Under a small robot car, a steel ball rolls in a plastic cup against four smaller balls. The part wanted closes the cup and lies between it and the car's flat deck. Depths are below the cup's rim.

- Large ball: its top is 0.7 mm down.
- Small balls: 3 mm, tops 0.56 mm down, centres 5.7 mm from the axis at 45° to the line of the screws.
- Each small ball lies in a slot 3.15 mm wide, open at the rim.
- Cup: 16 mm across, with two ears 5.4 mm wide. Two 1.7 mm tapping screws, 16 mm apart, come from the deck into the ears.
- At most 1.5 mm is free between rim and deck.
- The car has two such cups. Over the front one the deck has a slot 2 mm wide and 11.4 mm long, parallel to the line of the screws and 4.1 mm from the axis, so it lies above two of the small balls.
- Up to 27 N comes up through the balls, which must still roll, dry, on dusty floors.
- Yearly need: 20,000.

Small balls rub on whatever closes the cup, and nobody will oil them, so the lid is moulded in acetal, which slides well dry. It is a flat plate 1.2 mm thick with the cup's own outline. The deck backs it, so the 27 N, about 7 N at each small ball, doesn't bend it. Only at the front cup does the lid bridge the deck's 2 mm slot, above two small balls. Taken as a strip 2.9 mm wide, it bears 7 × 2 / 4 = 3.5 N mm there on a section of 2.9 × 1.2² / 6 = 0.7 mm³. That is 5 MPa, where acetal stands about 60.

Four pads reach 0.52 mm down into the cup's slots and end 0.04 mm above the small balls. They keep the balls from rising, and they turn the lid to its right place before the screws go in. Each pad is 2 mm long and 2.9 mm wide, 0.25 mm narrower than its slot, with sides that taper 10° so that it finds its way in.

The middle stays flat, 0.7 mm clear of the large ball. The screws pass through 2.0 mm holes and bite only in the cup.

The model, in CadQuery:

```python
"""Caster lid."""

from math import cos, radians, sin
import cadquery as cq

WHEEL_D = 43
LEAD_IN = 0.3
MOTOR_H = 10
LAMINATE = 1.6
AXLE_Z = WHEEL_D / 2
LOWER_TOP = AXLE_Z - MOTOR_H / 2
LOWER_Z = LOWER_TOP - LAMINATE
CASTER_HOLES = 16
CUP_D = 16
CUP_EAR_D = 5.4
CUP_EAR_BLEND = 1
CUP_WINDOWS = 4
CUP_WINDOW_ANGLE = 45
LID_T, LID_PLAY, LID_PAD_L = 1.2, 0.25, 2
BALL_D, BALL_PLAY, BALL_LIFT = 11, 0.15, 2
BALL_Z = BALL_LIFT + BALL_D / 2
CUP_TOP = LOWER_Z - LID_T
BEARER_D, BEARER_ANGLE, BEARER_PLAY = 3, 36, 0.04  # the large ball runs on four small ones, each at a window in the cup's wall
BEARER_R, BEARER_RISE = (((BALL_D + BEARER_D) / 2 + BEARER_PLAY) * part(radians(BEARER_ANGLE)) for part in (cos, sin))
BEARER_SLOT_W = BEARER_D + BALL_PLAY
CASTER_SCREW_CLEAR = 2


def caster_outline(height):
    """The plan of cup and lid, with the two ears blended in."""
    ears = cq.Workplane("XY").slot2D(CASTER_HOLES + CUP_EAR_D, CUP_EAR_D).extrude(height)
    return (
        cq.Workplane("XY")
        .circle(CUP_D / 2)
        .extrude(height)
        .union(ears)
        .edges("|Z")
        .filter(lambda e: abs(e.Center().y) > 1 and abs(e.Center().x) < CASTER_HOLES / 2 - 0.1)
        .fillet(CUP_EAR_BLEND / 2)
    )


# Lies between cup and deck; its pads key into the cup's slots and bear on the small balls
pad = CUP_TOP - BALL_Z - BEARER_RISE - BEARER_D / 2 - BEARER_PLAY
pad_plan = cq.Sketch().rect(LID_PAD_L, BEARER_SLOT_W - LID_PLAY).vertices().fillet(LEAD_IN)
pad_body = cq.Workplane("XY").placeSketch(pad_plan).extrude(-pad, taper=10).val()
pads = (
    cq.Workplane("XY")
    .polarArray(BEARER_R - LID_PLAY, CUP_WINDOW_ANGLE, 360, CUP_WINDOWS)
    .eachpoint(lambda loc: pad_body.moved(loc))
)

lid = (
    caster_outline(LID_T)
    .union(pads)
    .faces(">Z")
    .workplane(origin=(0, 0, LID_T))
    .pushPoints([(-CASTER_HOLES / 2, 0), (CASTER_HOLES / 2, 0)])
    .hole(CASTER_SCREW_CLEAR)
)

result = lid
```
